Around an exhaust pipe of 33.7 mm, a furnace's roof has an opening of 130 x 72, so that the roof can be lifted over the valve on the pipe. Two pieces, front and rear, must close this opening with the valve in place. From the pipe's axis, the opening reaches 100 to the left, 30 to the right and 36 to front and rear. M4 threads in the roof lie 100 to the left and 30 to the right, 44 in front of and behind the axis. The pipe may stand 3 off centre. A hot steel lid radiates from below, and hands can reach the top. 120 pieces are needed a year.

Since the valve stays on, the two pieces come in from front and rear and meet at the pipe's axis. Each half is a flat plate, 162 x 52, laser cut from 1.52 mm stainless 304. Being flat, the same piece turned over serves as the other half.

It laps the roof by 16 at the ends and 16.5 along the long side, enough to take the two M4 screws outside the opening. The straight edge stops 0.5 short of the axis, so the halves meet with a gap of 1 and never jam.

Half of a 40 mm hole is cut into that edge. It leaves 3.15 round the pipe, just more than the 3 that the pipe may wander. The steel stays bright, as a bright surface takes up less of the lid's radiant heat than a painted one.

The model, in FreeCAD:

```python
"""Pipe cover."""

import FreeCAD as App
import Part
from FreeCAD import Vector

SHEET = 1.52
CLEAR = {3: 3.4, 4: 4.5, 5: 5.5, 6: 6.6, 8: 9, 10: 11}  # clearance holes, ISO 273
EDGE = 0.5
ROOF_OPENING, ROOF_OPENING_X, PIPE_COVER_LAP = (130, 72), -35, 16  # the roof lifts over the gate valve once two half covers are off
PIPE_COVER_SCREWS = [(ROOF_OPENING_X + side * ROOF_OPENING[0] / 2, (ROOF_OPENING[1] + PIPE_COVER_LAP) / 2) for side in (-1, 1)]
EXHAUST_HOLE = 40

length = ROOF_OPENING[0] + 2 * PIPE_COVER_LAP
width = ROOF_OPENING[1] / 2 + PIPE_COVER_LAP
cover = Part.makeBox(length, width, SHEET, Vector(ROOF_OPENING_X - length / 2, EDGE, -SHEET / 2))
corners = [e for e in cover.Edges if e.BoundBox.ZLength > SHEET / 2]
cover = cover.makeFillet(2, corners)

holes = [Part.makeCylinder(EXHAUST_HOLE / 2, 2 * SHEET, Vector(0, 0, -SHEET))]
for x, y in PIPE_COVER_SCREWS:
    holes.append(Part.makeCylinder(CLEAR[4] / 2, 2 * SHEET, Vector(x, y, -SHEET)))
cover = cover.cut(holes)

result = cover
Part.show(result)
```
